Where a hobby servo's flat lead leaves the case, it needs protection from sharp bends, a hold against tugs that would reach its solder joints, and a dust stop. The lead is three 1.1 mm cores side by side; it passes through an end wall about 1 mm thick, in a notch 5.5 mm wide and 2.3 mm high centred on the lead, which closes when the two case halves are screwed together. Inside the wall is a pocket 8 mm wide and 2 mm long whose floor lies 1.5 mm below the lead's centre, and outside, the servo's underside is 2.5 mm below it. Quantity: 100,000 a year.

The closing case can do the clamping if the part is soft. The neck is 5.8 × 2.6 mm, 0.3 mm larger than the notch each way, so driving the case screws squeezes it onto the lead and fills the gap against dust. The slot, 3.2 × 1.0 mm, is already 0.1 mm tight on the cores.

A flange on each side of the wall keeps it from being pulled through. The inner one is cut flat underneath, to sit above the pocket's floor. The outer one is 4.4 mm high and stays above the servo's underside.

Outside, a sleeve 4.5 mm long tapers from 6.4 × 3.3 to 5.3 × 2.8 mm. It grows softer toward its end, so the lead bends gradually. EPDM is moulded over a loose blade that forms the slot, and the lead is threaded through before it is soldered.

The model, in CadQuery:

```python
"""Grommet. Along z from the inside of the case's end wall."""

import cadquery as cq

CORE_D = 1.1
NECK_W, NECK_H, NECK_L = 5.8, 2.6, 1.1  # drawn free
LEAD_GRIP = 0.1
FLANGE_W, FLANGE_H, FLANGE_T, INNER_FLANGE_W = 8.6, 4.4, 1.1, 7.8
TAIL_W, TAIL_H, TAIL_TIP_W, TAIL_TIP_H, TAIL_L = 6.4, 3.3, 5.3, 2.8, 4.5
UP = (True, True, False)


def level(z):
    return cq.Workplane("XY", origin=(0, 0, z))


def rounded_rect(width, height):
    return cq.Sketch().rect(width, height).vertices().fillet(0.5)


def lead_section():
    return cq.Workplane("XY").slot2D(3 * CORE_D - LEAD_GRIP, CORE_D - LEAD_GRIP)


inner_flange = (
    cq.Workplane("XY")
    .box(INNER_FLANGE_W, (FLANGE_H + NECK_H) / 2, 1, centered=(True, False, False))
    .translate((0, -NECK_H / 2, -1))
)
neck = cq.Workplane("XY").box(NECK_W, NECK_H, NECK_L, centered=UP)
flange = level(NECK_L).placeSketch(rounded_rect(FLANGE_W, FLANGE_H)).extrude(FLANGE_T)
tail = (
    level(NECK_L + FLANGE_T)
    .placeSketch(
        rounded_rect(TAIL_W, TAIL_H),
        rounded_rect(TAIL_TIP_W, TAIL_TIP_H).moved(cq.Location((0, 0, TAIL_L))),
    )
    .loft()
)

grommet = (
    inner_flange.union(neck)
    .union(flange)
    .union(tail)
    .cut(lead_section().extrude(10, both=True))
)

result = grommet
```
